This part closes the left end of a scrubbing head with two rollers and steadies their drive casting. Datum: the floor, midway between the roller axes; x forward, z up, in mm.

- Roller axes at x ±60, z 50. Each drive nose comes in from outside with a cross pin 36 long.
- Two M6 screws clamp casting and part to the head's tabs at (-102, 137) and (92, 137). A third M6 ties in the casting's foot at (0, 40).
- The hood's open end spans x -182 to 122, up to z 115.
- A tray's tab, 36 wide and 3 thick, passes at x -143, z 77 to 80. A 12 mm water tube passes at (102, 99).
- A gear housing dips to z 128 between x -63 and 29.

A jammed roller drags with up to 107 N. Hands reach here when cleaning. 1,500 a year.

A flat sheet clamped between casting and tabs needs little strength, as 107 N of drag is small for three M6 screws. So I use 3 mm S235, laser cut.

The outline is 300 mm long and ends on the hood's wall front and rear. Its lower edge runs 20 mm above the floor. The two roller holes are 39 mm, so the 36 mm cross pins pass as the drive is fitted with its shafts in place. The tray's slot is 38 × 4.5 mm, which leaves 1 mm at each side of the tab. The water tube has a 12.4 mm hole and the screws have 6.6 mm holes. A notch down to 124 mm above the floor clears the gear housing by 4 mm.

There are no threads or running fits in the plate. It can therefore be tumbled, which takes the edge off for hands, and powder coated all over against water.

The part in FreeCAD (millimetres):

```python
"""End plate. x = 0 lies 130 behind the brief's datum, and z = 0 is the floor. y points left, and the plate stands at y 280 to 283."""

import FreeCAD as App
import Part
from FreeCAD import Vector

SIDES = (1, -1)
LEFT = Vector(0, 1, 0)
ROLLER_D = 100
ROLLER_PITCH = 120
HEAD_X = 130
HOOD_REAR = -52
HOOD_FRONT = 252
HOOD_Y = 280
END_T = 3
EARS = [(28, 137), (222, 137)]  # where the end plates are screwed to the head plate
TRAY_X = -13
TRAY_TOP = 80
TRAY_TAB = 36
STRIP_X = 232
STRIP_Z = 99
STRIP_D = 12
ROLLER_AXES = [(HEAD_X - side * ROLLER_PITCH / 2, ROLLER_D / 2) for side in SIDES]  # rear, front
CARRIER_IN = HOOD_Y + END_T
CARRIER_FOOT = (HEAD_X, 40)


def holes(places, d, depth):
    """Holes from each place to the right."""
    return [Part.makeCylinder(d / 2, depth, Vector(*place), LEFT * -1) for place in places]


def block(x, y, z):
    """A box between two values on each axis."""
    return Part.makeBox(abs(x[1] - x[0]), abs(y[1] - y[0]), abs(z[1] - z[0]), Vector(min(x), min(y), min(z)))


def end_plate_cutouts(y):
    """The slot for the tray's tab, and the holes for the water strip and the two upper screws."""
    slot = block((TRAY_X - TRAY_TAB / 2 - 1, TRAY_X + TRAY_TAB / 2 + 1), (y - 4, y + 4), (TRAY_TOP - 4, TRAY_TOP + 0.5))
    strip = holes([(STRIP_X, y + 4, STRIP_Z)], STRIP_D + 0.4, 8)
    screws = holes([(x, y + 4, z) for x, z in EARS], 6.6, 8)
    return [slot] + strip + screws


END_REAR, END_FRONT = HOOD_REAR + 2, HOOD_FRONT - 2  # the plates end on the middle of the hood's wall
END_OUTLINE = [(END_REAR, 110), (END_REAR, 20), (END_FRONT, 20), (END_FRONT, 130), (238, 150), (-20, 150)]

points = [Vector(x, HOOD_Y, z) for x, z in END_OUTLINE]
plate = Part.Face(Part.makePolygon(points + points[:1])).extrude(LEFT * END_T)
corners = [e for e in plate.Edges if e.BoundBox.YLength > END_T / 2]
plate = plate.makeFillet(8, corners)

cutouts = [block((50, 190), (HOOD_Y - 1, CARRIER_IN + 1), (124, 160))]  # room for the gear cover
cutouts += end_plate_cutouts(HOOD_Y)
cutouts += holes([(x, CARRIER_IN, z) for x, z in ROLLER_AXES], 39, END_T)
cutouts += holes([(CARRIER_FOOT[0], CARRIER_IN, CARRIER_FOOT[1])], 6.6, END_T)

result = plate.cut(cutouts)
Part.show(result)
```
